Rakes and sacks are lashed to a beach robot with rope, and the rope needs something to hook round. Two of these points hang from a 25 mm round tube and four from the flat underside of rectangular beams; both have 2 mm walls, drilled 10.2 mm. Below the beams the track's lugs run past 50 mm under that face. A hand-tight rope may pull 300 N sideways, and it must not slip off the end. Six are needed a year, for use in salt air.

The hole gives the size: a 10 mm peg drops into it and is welded. I let it in by 4 mm, past the 2 mm wall, so that its full diameter fills the hole. That alone doesn't keep it square: 0.2 mm of play in so thin a wall lets it lean almost 5 degrees, and nothing stops it at depth. So it is held to a square, with 32 mm standing out, while it is tacked.

It is 36 mm long, so 32 mm stand out, and the track's lugs stay 18 mm away. A 14 mm head keeps the rope on. Its underside is a 45-degree cone, so there is no sharp step to cut the rope, and about 26 mm of plain neck is left for the turns.

With the rope right against the head, 300 N × 26 mm bends a 10 mm bar to 79 MPa, a third of what S235 takes. Peg and head are turned in one piece from bar. S235 welds to the tubes without care and is powder-coated with them.

The part in FreeCAD (millimetres):

```python
"""Gate peg. A rope peg, under the gate's round tube and under the side beams.

Drawn head up, though it hangs head down: z = 0 is the end inside the tube, and the tube's underside lies at z = 4.
"""

import FreeCAD as App
import Part
from FreeCAD import Vector

GATE_PEG_D = 10
GATE_PEG_LENGTH = 36
GATE_PEG_HEAD = (14, 6)


def turned(*outline):
    """A body of revolution through these (radius, length along the axis)."""
    points = [Vector(radius, 0, z) for radius, z in outline]
    section = Part.Face(Part.makePolygon(points + points[:1]))
    return section.revolve(Vector(0, 0, 0), Vector(0, 0, 1), 360)


r, head, neck = GATE_PEG_D / 2, GATE_PEG_HEAD[0] / 2, GATE_PEG_LENGTH - GATE_PEG_HEAD[1]
peg = turned((0, 0), (r - 0.5, 0), (r, 0.5), (r, neck), (head, neck + head - r), (head, GATE_PEG_LENGTH), (0, GATE_PEG_LENGTH))

result = peg
Part.show(result)
```
